A robot's wrists and neck tilt in small forks, driven from one side. This part is the plain side: it holds the far end of the tilt axis in a ball bearing, 4 by 9 by 4 mm, under less than 10 N. Measure from the axis, z towards the disc that carries the fork. That disc's face is at z 39, with M2 screws coming through it at x ±11; where this part stands, the disc is 32 mm wide. The outer face lies 24 mm from the fork's middle, and the turning block's bearing side needs everything within 19 mm. The drive's motor, 16 mm across, lies at z 29 and its tail, which takes a plug, ends 20 mm from the middle. A home sensor goes on the outer face at z 13, with M2 screws at x ±2.5. Three parts a year cover two wrists and a neck.

The loads are tiny, so the bearing, the screws and the motor's tail set the shape. I use the whole 5 mm between the turning block and the outer face. That takes the 4 mm bearing and leaves a 1 mm shoulder behind it, bored 7.5 mm so that it touches the outer ring only.

The plate is milled from 7075, whose strength suits M2 threads in a thin edge. It starts as a boss of 8.5 mm radius round the bearing and widens to 28 mm at the disc, inside the 32 available.

A slot of 8.5 mm radius, open towards the disc, lets the motor's tail and plug through. It leaves a leg 5.5 mm wide on each side, and each leg takes one M2 screw in its end. Between slot and bearing there is room for the sensor's two threads. The outline is symmetrical, so the plate fits either wrist and the neck.

The model, in FreeCAD:

```python
"""Wrist inner plate."""

import FreeCAD as App
import Part
from FreeCAD import Vector
import math

PITCH = {1.6: 0.35, 2: 0.4, 2.5: 0.45, 3: 0.5, 4: 0.7, 5: 0.8, 8: 1.25}
TAP_DRILL = {1.6: 1.25, 2: 1.6, 2.5: 2.05, 3: 2.5, 4: 3.3, 5: 4.2, 8: 6.8}
LEAD_IN = 0.4
BEARING_OUTER, BEARING_WIDTH = 9, 4  # 684
TRUNNION_PLATE, TRUNNION_DISC = 5, 14
SENSOR_SCREW, SENSOR_PAIR = 6, (-2.5, 2.5)  # the home sensor's two screws: beyond the disc's rim, and across
BELT_PITCH, BELT_TEETH, MOTOR_CENTRES = 1.5, (44, 18), 29.5
WRIST_END = -24
WRIST_FORK = 39  # from the cage's end disc to the wrist axis
WRIST_CHEEK_SCREWS = (-11, 11)
Y = Vector(0, 1, 0)
DOWN = Vector(0, 0, -1)


def polar(r, angle, centre=(0, 0)):
    return centre[0] + r * math.cos(math.radians(angle)), centre[1] + r * math.sin(math.radians(angle))


def tangents(circles):
    """Where a line leaves each circle and meets the next, anticlockwise."""
    runs = []
    for (x0, y0, r0), (x1, y1, r1) in zip(circles, circles[1:] + circles[:1]):
        out = math.degrees(math.atan2(y1 - y0, x1 - x0) - math.acos((r0 - r1) / math.hypot(x1 - x0, y1 - y0)))
        runs.append((polar(r0, out, (x0, y0)), polar(r1, out, (x1, y1)), out))
    return runs


def band(*circles):
    """The face inside a band laid round circles (u, v, radius)."""
    def point(p):
        return Vector(p[0], WRIST_END, p[1])

    runs, edges = tangents(list(circles)), []
    for (x, y, r), (_, arrive, a0), (leave, end, a1) in zip(circles, runs[-1:] + runs, runs):
        if r:
            sweep = (a1 - a0) % 360
            middle = polar(r, a0 + sweep / 2, (x, y))
            edges.append(Part.Arc(point(arrive), point(middle), point(leave)).toShape())
        edges.append(Part.LineSegment(point(leave), point(end)).toShape())
    return Part.Face(Part.Wire(edges))


def thread_depth(m):
    return 2 * m + 1


def blind_thread(m, at, way):
    """A tapped hole with the drill's run-out."""
    depth, core = thread_depth(m), TAP_DRILL[m] / 2
    floor = depth + 3 * PITCH[m]
    return [Part.makeCylinder(m / 2, depth, at, way),
            Part.makeCylinder(core, floor, at, way),
            Part.makeCone(core, 0, 0.6 * core, at + way * floor, way)]


def belt_length(pitch, teeth, centres):
    """Along its cords."""
    r0, r1 = [n * pitch / (2 * math.pi) for n in teeth]
    lean = math.asin((r0 - r1) / centres)
    return 2 * centres * math.cos(lean) + math.pi * (r0 + r1) + 2 * lean * (r0 - r1)


def belt_centres(pitch, teeth, centres):
    """The nearest distance at which a belt of whole teeth is taut."""
    length = pitch * round(belt_length(pitch, teeth, centres) / pitch)
    for _ in range(4):
        centres += (length - belt_length(pitch, teeth, centres)) / 2
    return round(centres, 2)


outline = band((0, 0, 8.5), (9, 22, 5), (14, WRIST_FORK, 0), (-14, WRIST_FORK, 0), (-9, 22, 5))
plate = outline.extrude(Y * TRUNNION_PLATE)

motor = belt_centres(BELT_PITCH, BELT_TEETH, MOTOR_CENTRES)
tools = [band((0, motor, 8.5), (0, WRIST_FORK + 5, 8.5)).extrude(Y * TRUNNION_PLATE)]

# The bearing's seat, an H7 bore with its lead-in, with a shoulder for its outer ring
face = Vector(0, WRIST_END, 0)
tools.append(Part.makeCone(BEARING_OUTER / 2 + LEAD_IN, BEARING_OUTER / 2, LEAD_IN, face, Y))
tools.append(Part.makeCylinder(BEARING_OUTER / 2, BEARING_WIDTH - LEAD_IN, face + Y * LEAD_IN, Y))
tools.append(Part.makeCylinder((BEARING_OUTER - 1.5) / 2, TRUNNION_PLATE, face, Y))

# The home sensor's screws
for across in SENSOR_PAIR:
    at = Vector(across, WRIST_END, TRUNNION_DISC / 2 + SENSOR_SCREW)
    tools.append(Part.makeCylinder(2 / 2, TRUNNION_PLATE, at, Y))

for x in WRIST_CHEEK_SCREWS:
    tools += blind_thread(2, Vector(x, WRIST_END + TRUNNION_PLATE / 2, WRIST_FORK), DOWN)

for tool in tools:
    plate = plate.cut(tool)

result = plate.removeSplitter()
Part.show(result)
```
